Round the waist of our pump run two shallow recesses, one on each side between the gas ports, and each gets a strip that will carry our name. Both strips are the same part, so we need 6,000 a year.

The recess is a cylinder of 70 mm radius about the pump's axis. It is 23 mm high, 1 mm deep and 158° long. At mid-height it has two M3 threads, each 7° from one end, so 144° apart; the button-head screws have 5.7 mm heads. The housing is a casting, and its girth scatters a little from piece to piece.

The strip is put on from the side after the pump is closed. It carries no load, but it is the first thing people see and touch. It gets wiped with solvents and warms up with the housing. Its edges should lie below the surrounding surface, where nobody can catch on them.

The band is a visible strip with no load, so looks, edges and easy fitting decide it. It is cut flat from 0.6 mm stainless 304, rolled to 70 mm inside radius and polished. The bare steel stands solvents and has no coating to wear off.

In the 1 mm recess, 0.6 mm of sheet leaves the face 0.4 mm below the housing's surface, so the edges are out of reach. The strip is 22 mm high, with 0.5 mm of play above and below. It spans 156°, which leaves 1.2 mm at each end. As that is less than half a circle, it goes on from the side without being spread.

Two holes sit 6° from the ends, over the threads. They are 4 mm wide for M3 screws, so each allows 0.5 mm either way for the scatter in the casting's girth. The 5.7 mm heads still cover them when they are fully off centre.

The part in build123d (millimetres):

```python
"""Name band."""

from build123d import *

BAND_R = 70
BAND_T = 0.6
BAND_H = 22
BAND_HOLE = 4  # takes up the scatter of the cast girth
BAND_END = 12
BAND_SCREW = 18
BAND_SCREWS = [BAND_SCREW, 180 - BAND_SCREW, 180 + BAND_SCREW, -BAND_SCREW]


def facing(angle, r, z, aside=0):
    """A place at radius r whose z axis points outward."""
    return Rot(Z=angle) * Pos(r, aside, z) * Rot(Y=90)


with BuildPart() as part:
    with BuildSketch(Plane.XZ.rotated((0, 0, BAND_END))), Locations((BAND_R + BAND_T / 2, 0)):
        Rectangle(BAND_T, BAND_H)
    revolve(axis=Axis.Z, revolution_arc=180 - 2 * BAND_END)
    with Locations([facing(a, BAND_R + 1, 0) for a in BAND_SCREWS[:2]]):
        Hole(BAND_HOLE / 2, 2)

result = part.part
```
